Two pressed steel cheeks carry a brake pedal's pivot, and both stand on the car's bulkhead. I need the piece between their feet and the sheet. It should stiffen the right foot and keep both feet in one plane.

Take the booster's axis as origin, x to the right, z up. Four M8 studs come through at (42.4, 31.9), (-31.9, 42.4), (-42.4, -31.9) and (31.9, -42.4). Each has a 10 mm collar that stands 0.2 mm proud of the sheet. Two M8 screws pass at (46, 46) and (47, -40). The booster's neck, 61 mm across, comes through the middle.

The right foot spans x = 16 to 59, the left -69 to -21, both from z = -60 to beyond the studs; each is 3 mm thick. When somebody stamps on the pedal, the right cheek is pulled off the bulkhead with 2.3 kN at z = 81. The studs leave room for up to 8 mm here. 100,000 a year.

A flat plate does this without any forming: 3 mm S355, blanked and pierced in one tool, 123 by 115 mm. It is welded under the right cheek's foot, where most of the pull arrives, and so doubles the steel there. The left foot only lies on it, in the same plane, and is held by its stud nuts.

The stud holes are 11 mm. They clear the 10 mm collars, so the plate lies flat on the sheet; the feet above do the locating. The screw holes are 9 mm. The narrowest strip, between a stud hole and a screw hole, is 4.6 mm, more than the plate's thickness, which suits piercing.

The middle opening is 66 mm and leaves 2.5 mm round the booster's neck. The corners are rounded by 6 and 8 mm. The plate is painted after welding.

The model, in CadQuery:

```python
"""Bracket base. It doubles the right cheek's foot, to which it is welded, and carries the left one in the same plane.

It is drawn lying flat: x is the brief's x, y is the brief's z, and the thickness runs from the sheet at z = 0 to the feet.
"""

import cadquery as cq

CANT = 8  # the square of the four studs is turned by this angle against the plate's edges
M8_CLEAR = 9
STUD_SQUARE = 75
STAKE_CLEAR = 11
MOUNT_T, MOUNT = 3, [(-66, -58), (57, -58), (57, 57), (-66, 57)]  # the base under both feet, as (x, z)
MOUNT_R, MOUNT_CORNER_R = 8, 6  # the corner at (57, 57) has the smaller fillet
OPENING_R = 33
FIXINGS = [(46, 46), (47, -40)]  # (x, z) of the bulkhead's screws

base = cq.Workplane("XY").polyline(MOUNT).close().extrude(MOUNT_T)
base = base.edges("|Z").edges("not >(1,1,0)").fillet(MOUNT_R)
base = base.edges("|Z").edges(">(1,1,0)").fillet(MOUNT_CORNER_R)

base = (
    base.faces(">Z")
    .workplane(origin=(0, 0, 0))
    .hole(2 * OPENING_R)
    .pushPoints(FIXINGS)
    .hole(M8_CLEAR)
    .transformed(rotate=(0, 0, -CANT))
    .rarray(STUD_SQUARE, STUD_SQUARE, 2, 2)
    .hole(STAKE_CLEAR)
)

result = base
```
